- Joins a robot's thin plastic lid skin to the sheet pan beneath it, and holds the pin that the latch grips.
- Datum: top of the pan, on the middle line, at the front row of pan screws.
- Skin: 3 mm thick, outer face 69.5 mm up in the middle and 51 mm up at 135 to each side. No screw may pass through it.
- Pan: 1.5 mm sheet; three 3.5 mm screws from below, at 0 and 110 to each side.
- Latch pin: 6 mm, 24 long, lying across, 52 ahead and 8.5 up.
- A 3 mm thick claw rises from below and hooks over the pin from ahead. It needs room from 42 ahead, up to 21 high, and its hook from 35 ahead, above 13 high.
- A 4 × 2 mm magnet faces down, 36 ahead.
- Beyond 50 ahead, stay under 50 high; end before 61.
- A tug on the locked lid loads the pin with 200 N.
- 50 a year.

Glue has to hold the skin, so the rib gets a flange 20 mm wide and 270 mm long that follows the roof's curve with a 0.2 mm glue line. That curve, the fork and the bosses come in one piece from PA12 printing.

A 2.5 mm web stands between flange and pan. Three 9 mm bosses with 2.7 mm pilot holes take the pan's screws.

The pin sits well ahead of the web, so a fork reaches out to it: two 5 mm cheeks, 14 mm apart, which lets the claw in freely. Each tug presses the pin on 2 × 5 × 6 mm, or 3.3 MPa. At their root the cheeks are about 61 mm tall, so 200 N on a 46 mm lever bends them with only 1.5 MPa.

Between the cheeks a 5 mm floor holds the magnet. It stops 42 mm ahead, where the claw comes up.

The model, in CadQuery:

```python
"""Front lid rib, drawn where it sits in the robot: X forward, Y left, Z up. The brief's datum lies at (100, 0, 543.5)."""

import math
import cadquery as cq

TAPPING_PILOT = 2.7
BOSS = 9
NOSE_X, SHOULDER_X, TAIL_X = 419, 195, -420
HALF_W, TOP_Z, MID_Z, BELLY_Z = 245, 613, 342, 68
FULLNESS = 2.85
NOSE_POWERS, TAIL_POWERS = (1.7, 3.6), (6.6, 3.15)
TAIL_SECTIONS = (0.1, 0.22, 0.35, 0.48, 0.6, 0.71, 0.8, 0.87, 0.925, 0.962, 0.985)  # shares of the full size
WAIST_SECTIONS = (-125, -45, 35, 110, 175, 228)  # x
NOSE_SECTIONS = (0.955, 0.895, 0.81, 0.71, 0.6, 0.48, 0.35, 0.22, 0.1)
WALL, THIN_WALL = 3, 2.5
BOND = 0.2
LAP_T = 2
BEHIND = WALL + BOND
SHEET = 2
DECK_Z = 530
DECK_TOP = DECK_Z + SHEET
SEAL_SQUEEZE = 0.3
LID_SEAL_D = 10
PAN_Z = DECK_TOP + WALL + LID_SEAL_D * (1 - SEAL_SQUEEZE)
PAN_T = 1.5
PAN_SCREW_YS = (-110, 0, 110)
RIB_XS = (-236, 100)
LATCH_X = 152
STRIKER_Z = 552
STRIKER_D = 6
LID_SENSOR_X = 136


def about(middle, size):
    return middle - size / 2, middle + size / 2


def block(xs, ys, zs):
    """A box between two values of x, y and z."""
    return cq.Workplane(origin=(xs[0], ys[0], zs[0])).box(
        xs[1] - xs[0], ys[1] - ys[0], zs[1] - zs[0], centered=False
    )


def pegs(points, z, d, length):
    """Cylinders that rise from z at each point."""
    return cq.Workplane(origin=(0, 0, z)).pushPoints(points).circle(d / 2).extrude(length)


def body_share(x):
    """Size of the body's section at x, as a share of the full size."""
    end, (p, q) = (NOSE_X, NOSE_POWERS) if x > SHOULDER_X else (TAIL_X, TAIL_POWERS)
    return (1 - ((x - SHOULDER_X) / (end - SHOULDER_X)) ** p) ** (1 / q)


def body_point(x, angle, depth):
    """The point of the section at x that lies at this angle from +Y, depth under the surface."""
    def on_surface(x, angle):
        c, s = math.cos(math.radians(angle)), math.sin(math.radians(angle))
        r = body_share(x) * (abs(c) ** FULLNESS + abs(s) ** FULLNESS) ** (-1 / FULLNESS)
        return cq.Vector(x, HALF_W * r * c, MID_Z + (TOP_Z - MID_Z if s > 0 else MID_Z - BELLY_Z) * r * s)

    around = on_surface(x, angle + 0.01) - on_surface(x, angle - 0.01)
    along = on_surface(x + 0.001, angle) - on_surface(x - 0.001, angle)
    return on_surface(x, angle) - around.cross(along).normalized() * depth


def hull(depth):
    """The body as one solid, depth under its surface."""
    def stations(end, powers, shares):
        return [SHOULDER_X + (end - SHOULDER_X) * (1 - share ** powers[1]) ** (1 / powers[0]) for share in shares]

    xs = [*stations(TAIL_X, TAIL_POWERS, TAIL_SECTIONS), *WAIST_SECTIONS, *stations(NOSE_X, NOSE_POWERS, NOSE_SECTIONS)]
    sections = []
    for x in xs:
        points = [body_point(x, -90 + 15 * k, depth) for k in range(24)]
        if x in (xs[0], xs[-1]):
            points = [cq.Vector(x - math.copysign(depth, x), p.y, p.z) for p in points]
        edge = cq.Edge.makeSpline(points, periodic=True, parameters=list(range(25)))
        sections.append(cq.Wire.assembleEdges([edge]))
    return cq.Solid.makeLoft(sections)


PAN_TOP = PAN_Z + PAN_T
LID_PAN_SCREWS = [(x, y) for x in RIB_XS for y in PAN_SCREW_YS]


def lid_rib(x, screws):
    """A web across the lid, with a flange to bond to it and bosses for the pan."""
    half = PAN_SCREW_YS[-1] + 25
    flange = (
        block(about(x, 20), (-half, half), (PAN_TOP, TOP_Z))
        .intersect(cq.Workplane(obj=hull(BEHIND)))
        .cut(cq.Workplane(obj=hull(BEHIND + LAP_T)))
    )
    web = (
        block(about(x, THIN_WALL), (1 - half, half - 1), (PAN_TOP, TOP_Z))
        .intersect(cq.Workplane(obj=hull(BEHIND + 1)))
    )
    return flange.union(web).union(pegs(screws, PAN_TOP, BOSS, 16))


STRIKER_L = 24

x = RIB_XS[1]
screws = LID_PAN_SCREWS[3:]
fork = (  # the fork that holds the striker
    cq.Workplane("XZ")
    .polyline([
        (x, PAN_TOP),
        (LATCH_X + 7, PAN_TOP),
        (LATCH_X + 7, STRIKER_Z + 7),
        (x + 8, TOP_Z - 8),
        (x, TOP_Z - 8),
    ])
    .close()
    .extrude(STRIKER_L / 2, both=True)
)
striker_hole = (
    cq.Workplane("XZ")
    .center(LATCH_X, STRIKER_Z)
    .circle((STRIKER_D + 0.1) / 2)
    .extrude(STRIKER_L / 2, both=True)
)

result = (
    lid_rib(x, screws)
    .union(fork)
    .cut(block((x + BOSS / 2 + 1, LATCH_X + 7), about(0, STRIKER_L - 10), (PAN_TOP + 5, TOP_Z - 7)))
    .cut(block((LID_SENSOR_X + 6, LATCH_X + 7), about(0, STRIKER_L - 10), (PAN_TOP, STRIKER_Z)))
    .cut(pegs(screws, PAN_Z, TAPPING_PILOT, 15))
    .cut(striker_hole)
    .cut(pegs([(LID_SENSOR_X, 0)], PAN_TOP, 4.2, 2.1))
)
```
